The clock hangs on one wall screw that the owner cannot see. This piece has to find the screw and carry the clock; 1,500 a year.

Datum: dial centre, x right and y up seen from the front, depth measured back from the mounting face.
- Mounting face: back of a gear, with an M5 stud at (0, 93) and a tapped M3 hole at (0, 70).
- The gear's web, leaning 10° clockwise, hides a strip about 17 mm wide up to y = 105. Lower down, a disc of 75 mm radius hides everything.
- Wall: 13 mm behind the face, with about 1.2 mm of scatter either way.
- Screw: 4 mm shank, 8 mm countersunk head 2 mm deep, its top 7 to 8 mm off the wall.
- Movement: 56 mm square on centre, its back 3.5 mm behind the face.
- Centre of mass: x = -2.8, y about -5.

It must catch the screw from 10 mm to either side. It must also take 70 N down, plus 7 N away from the wall, without lasting bend.

A fork that opens downwards lets the owner simply lower the clock. Its V mouth is 36 mm wide and ends in pointed, rounded prongs with no flat to perch on, so it gathers the screw from about 15 mm to either side. The 5 mm slot sits at x = -2.8, so the clock hangs plumb.

Two bends step the fork back until it lies 2 to 3.5 mm off the wall. That leaves room for the scatter on the wall side. On the other side the screw's cone starts at 5 mm or more, so the slot rides on the shank.

The piece is laser cut from 1.5 mm mild steel S235, bent and zinc plated. The upper leg is 16 mm wide, almost hidden by the web, and 12.6 at the M3 hole. There the moment is 70 × 9.5 + 7 × 18 = 791 N mm on 4.7 mm³, or about 170 MPa, under three quarters of yield. The slot's top is nearly 60 mm above the centre of mass, so the clock hangs upright.

The part in FreeCAD (millimetres):

```python
"""Hanger."""

import FreeCAD as App
import Part
from FreeCAD import Vector
from math import cos, radians, sin, tan

SEAT_Z = 4
GEAR_T = 5.5
TOP_GEAR_R = 93
GEAR_ANGLE = 120
DISC_SCREW_R = 70
M3_CLEAR = 3.4
M5_CLEAR = 5.5
DEPTH = 50
HANGER_W, HANGER_FOOT_W, HANGER_T, HANGER_BEND, HANGER_CORNER = 36, 16, 1.5, 1.5, 1.5
HANGER_TOP, HANGER_SHOULDER, HANGER_STEP, HANGER_GAP = 101, 66, 61, 2  # the gap to the wall takes up the castings' scatter
SLOT_X = -2.8  # plumb over the centre of mass, which the heavier numerals draw to the left
SLOT_W, SLOT_Y, THROAT_Y, MOUTH_ANGLE = 5, 52, 45, 35  # the slot opens downward in a V as wide as the hanger
SHAFT_SEAT = 17.4
CUSHION_T = 1.5
HAND_NUT_T = 5.5
HAND_T = 0.6
DISC_Z = SEAT_Z + GEAR_T
CASE_Z = DISC_Z - CUSHION_T
MINUTE_Z = CASE_Z + SHAFT_SEAT
WALL_Z = MINUTE_Z + HAND_T + HAND_NUT_T - DEPTH
HANGER_H = -WALL_Z - GEAR_T - HANGER_GAP
HANGER_END = THROAT_Y - (HANGER_W - SLOT_W) / 2 / tan(radians(MOUTH_ANGLE))


def polar(r, angle, origin=(0, 0)):
    """The point at r from the dial's centre, clockwise from twelve, seen from origin."""
    return (r * sin(radians(angle)) - origin[0], r * cos(radians(angle)) - origin[1])


TOP_AT = polar(TOP_GEAR_R, 0)
DISC_SCREWS = [polar(DISC_SCREW_R, a) for a in (0, GEAR_ANGLE, -GEAR_ANGLE)]


def hanger_outline():
    """Seen from the front, y being the height above the dial's centre."""
    z = -2 * HANGER_H
    sides = Part.makePolygon([
        Vector(SLOT_X + SLOT_W / 2, SLOT_Y, z),
        Vector(SLOT_X + SLOT_W / 2, THROAT_Y, z),
        Vector(SLOT_X + HANGER_W / 2, HANGER_END, z),
        Vector(SLOT_X + HANGER_W / 2, HANGER_SHOULDER, z),
        Vector(HANGER_FOOT_W / 2, HANGER_SHOULDER, z),
        Vector(HANGER_FOOT_W / 2, HANGER_TOP, z),
        Vector(-HANGER_FOOT_W / 2, HANGER_TOP, z),
        Vector(-HANGER_FOOT_W / 2, HANGER_SHOULDER, z),
        Vector(SLOT_X - HANGER_W / 2, HANGER_SHOULDER, z),
        Vector(SLOT_X - HANGER_W / 2, HANGER_END, z),
        Vector(SLOT_X - SLOT_W / 2, THROAT_Y, z),
        Vector(SLOT_X - SLOT_W / 2, SLOT_Y, z),
    ])
    slot_end = Part.Arc(
        Vector(SLOT_X - SLOT_W / 2, SLOT_Y, z),
        Vector(SLOT_X, SLOT_Y + SLOT_W / 2, z),
        Vector(SLOT_X + SLOT_W / 2, SLOT_Y, z),
    ).toShape()
    outline = Part.Face(Part.Wire(sides.Edges + [slot_end])).extrude(Vector(0, 0, 4 * HANGER_H))
    # every corner but the smooth run into the slot's round end
    corners = [
        e for e in outline.Edges
        if e.BoundBox.ZLength > HANGER_H and abs(e.CenterOfMass.y - SLOT_Y) > 1
    ]
    return outline.makeFillet(HANGER_CORNER, corners)


def bends(shape, *places):
    """Selects the strip's edges across the given (y, z) corners."""
    return [
        e for e in shape.Edges
        if any(e.CenterOfMass.distanceToPoint(Vector(0, y, z)) < 0.01 for y, z in places)
    ]


front, back = HANGER_STEP - HANGER_T / 2, HANGER_STEP + HANGER_T / 2
profile = [
    (HANGER_TOP, 0),
    (front, 0),
    (front, HANGER_T - HANGER_H),
    (HANGER_END, HANGER_T - HANGER_H),
    (HANGER_END, -HANGER_H),
    (back, -HANGER_H),
    (back, -HANGER_T),
    (HANGER_TOP, -HANGER_T),
]
wire = Part.makePolygon([Vector(-HANGER_W, y, z) for y, z in profile + profile[:1]])
strip = Part.Face(wire).extrude(Vector(2 * HANGER_W, 0, 0))
strip = strip.makeFillet(HANGER_BEND, bends(strip, (front, HANGER_T - HANGER_H), (back, -HANGER_T)))
strip = strip.makeFillet(HANGER_BEND + HANGER_T, bends(strip, (front, 0), (back, -HANGER_H)))

hanger = hanger_outline().common(strip)
for (x, y), d in ((TOP_AT, M5_CLEAR), (DISC_SCREWS[0], M3_CLEAR)):
    hanger = hanger.cut(Part.makeCylinder(d / 2, 2 * HANGER_H, Vector(x, y, -HANGER_H)))

result = hanger
Part.show(result)
```
